Dirty-water tank, hatch seal. The hatch is 380 × 166 mm with 30 mm corner radii, in a plastic roof. Round it runs a raised, flat land, at least 17 mm wide everywhere.

The lid has a flat metal plate inside, which carries the seal. With the lid drawn fully down, that plate lies 5.7 mm above the land. There is no latch: friction hinges hold the lid where a hand has pressed it, and the vacuum, up to 12 kPa, pulls it down. The seal must touch all round from the start, so that a vacuum can build up at all.

The moulded land is not perfectly even. Spray, detergent and grit reach the seal, and cleaners open the lid daily. 300 a year, plus spares.

With no latch to press it, the seal has to be soft and thicker than its gap. It is closed-cell foam, 8 mm thick, squeezed to 5.7 mm when the vacuum has drawn the lid down: 29%, enough to follow an uneven moulded land. Closed cells don't soak up dirty water.

The ring is 13 mm wide. Its inner edge lies 2 mm outside the hatch, so it can't fold into the opening, and its outer edge 15 mm outside, within the 17 mm land. The corners follow the hatch, at 32 and 45 mm radius.

At full vacuum the lid is pulled with 12 kPa × 397 × 183 mm = 870 N. Over some 14,000 mm² of foam that is 0.06 MPa, a pressure that soft foam yields to, so the seal tightens as the vacuum builds up.

A steel-rule die cuts it in one piece from sheet. There are no joints at the corners to leak.

The model, in CadQuery:

```python
"""Lid gasket."""

import cadquery as cq

GASKET_T = 8
HATCH = (-190, 190, 170, 336, 30)  # u0, u1, v0, v1, corner radius
GASKET = 15, 2  # soft closed-cell foam, squeezed 29% when the vacuum draws the lid down on its rim


def pad(by):
    """A pad over the hatch outline, moved outward all round."""
    u0, u1, v0, v1, r = HATCH
    return (
        cq.Workplane("XY", origin=((u0 + u1) / 2, (v0 + v1) / 2, 0))
        .rect(u1 - u0 + 2 * by, v1 - v0 + 2 * by)
        .extrude(GASKET_T)
        .edges("|Z")
        .fillet(r + by)
    )


gasket = pad(GASKET[0]).cut(pad(GASKET[1]))

result = gasket
```
